This part carries one finger's rocker on a control glove and stops it at both ends of its swing. Datum: the hand plate's top, directly under the pivot; x across, y forward, z up.

- Rocker: 4 mm thick, pivot along x at z = 18. It turns on a sleeve 4.5 mm long, which must be clamped endwise by an M2 x 14 screw and a lock nut 4 mm across flats. No spanner reaches the nut.
- Stop: the rocker's notch needs a fixed 5 mm round, 10 mm from the pivot, forward and 30 degrees below level.
- Hand plate: 5 mm thick, with a 4.3 mm square hole at (0, 2). M3 countersunk screws come up through it at (0.5, -12) and (0, 9) and reach 5 mm above it.
- A circuit board lies 12 mm above the plate, from y = -8.5 back; the part slides in under it.

A clench puts 1.7 N m on the rocker, nose down. Dry indoor use, 1,200 a year, no moulds.

A clench puts 1.7 N m / 10 mm = 170 N on the stop, so I hold it at both ends: a 5 mm bar between two cheeks. In double shear that is 170 / (2 × 19.6) = 4.3 MPa, easy for PA12. Cheeks, bar and foot print as one piece, with no mould.

The cheeks are 3.25 mm thick and 4.5 mm apart, so they close on the sleeve and leave the rocker 0.5 mm of end play. A hexagonal pocket, 4.1 mm across flats and 1.6 mm deep, keeps the nut from turning.

The foot is 6 mm thick, enough for 4 mm heat-set inserts and the screws' 5 mm reach. An 8 mm square heel carries the rear screw under the board. From there to the front edge is 25 mm, so the clench pulls that screw with at most 1.7 N m / 25 mm = 68 N. A 4 mm square tab, 3 mm deep and chamfered, drops into the plate's hole and locates the bracket.

The part in OpenSCAD (millimetres):

```openscad
// Bracket.

$fn = 96;

SHEET = 4;
M2_CLEAR = 2.2;
NUT_FLATS = 4;
INSERT = 4;
LEAD_IN = 0.3;
PIVOT_HIGH = 18;
END_PLAY = 0.5;
FORK_GAP = SHEET + END_PLAY;
FORK_WIDE = 11;
FORK_TOP = 5;
FORK_SHOULDER = 2;
FORK_LEAD_IN = 0.5;
NUT_POCKET = 1.6;  // the pocket alone keeps the lock nut from turning
NUT_PLAY = 0.1;
BRACKET_FOOT = [-9, 13];
BRACKET_FLOOR = 6;
BRACKET_SCREWS = [[0.5, -12], [0, 9]];  // behind and ahead of the pivot
HEEL = 8;  // square, round the rear screw: it reaches under the board and keeps the hand plate flat
TAB = 4;
TAB_HIGH = 3;
TAB_AT = 2;
STOP_BAR = 5;  // between the cheeks, where it runs in a notch of the rocker and takes 170 N at 1.7 N m
STOP_RADIUS = 10;
STOP_WALL = 1;
STOP_ANGLE = -30;
eps = 0.01;

function polar(r, angle) = [r * cos(angle), r * sin(angle)];

// From a fork's foot to its pivot.
module upright(high) {
    translate([0, 0, high]) rotate([90, 0, 90]) children();
}

// A band round all the circles, each [x, y, r], with a lead-in along its inner edge.
module cheek(circles) {
    hull()
        for (c = circles)
            translate([c[0], c[1], FORK_GAP / 2]) {
                cylinder(r1 = c[2] - FORK_LEAD_IN, r2 = c[2], h = FORK_LEAD_IN);
                translate([0, 0, FORK_LEAD_IN])
                    cylinder(r = c[2], h = (FORK_WIDE - FORK_GAP) / 2 - FORK_LEAD_IN);
            }
}

module nut_pocket() {
    flat = (NUT_FLATS + NUT_PLAY) / 2;
    translate([0, 0, -FORK_WIDE / 2 - eps]) {
        cylinder(r = flat / cos(30), h = NUT_POCKET + eps, $fn = 6);
        cylinder(r1 = (flat + LEAD_IN + eps) / cos(30), r2 = flat / cos(30), h = LEAD_IN + eps, $fn = 6);
    }
}

// About the pivot: two cheeks on a floor, a pocket for the nut in the left one, and the stop bar between them.
module fork(crown, foot, floor_high, high, stop_angle) {
    rear = foot[0];
    front = foot[1];
    top = floor_high - high;
    r = FORK_SHOULDER;
    circles = concat(crown, [[rear + r, top, r], [front - r, top, r]]);
    difference() {
        union() {
            for (side = [0, 1])
                mirror([0, 0, side]) cheek(circles);
            translate([rear, -high, -FORK_WIDE / 2])
                cube([front - rear, floor_high, FORK_WIDE]);
            translate(polar(STOP_RADIUS, stop_angle))
                cylinder(d = STOP_BAR, h = FORK_GAP + 1, center = true);
        }
        nut_pocket();
        cylinder(d = M2_CLEAR, h = FORK_WIDE + 2 * eps, center = true);
    }
}

module tab() {
    translate([0, TAB_AT, 0])
        hull() {
            translate([-TAB / 2 + FORK_LEAD_IN, -TAB / 2 + FORK_LEAD_IN, -TAB_HIGH])
                cube([TAB - 2 * FORK_LEAD_IN, TAB - 2 * FORK_LEAD_IN, TAB_HIGH]);
            translate([-TAB / 2, -TAB / 2, -TAB_HIGH + FORK_LEAD_IN])
                cube([TAB, TAB, TAB_HIGH - FORK_LEAD_IN + eps]);
        }
}

stop = polar(STOP_RADIUS, STOP_ANGLE);
crown = [[stop[0], stop[1], STOP_BAR / 2 + STOP_WALL], [0, 0, FORK_TOP]];

difference() {
    union() {
        upright(PIVOT_HIGH)
            fork(crown, BRACKET_FOOT, BRACKET_FLOOR, PIVOT_HIGH, STOP_ANGLE);
        tab();
        translate(BRACKET_SCREWS[0])
            translate([-HEEL / 2, -HEEL / 2, 0])
                cube([HEEL, HEEL, BRACKET_FLOOR]);
    }
    for (at = BRACKET_SCREWS)
        translate([at[0], at[1], -eps])
            cylinder(d = INSERT, h = BRACKET_FLOOR + 2 * eps);
}
```
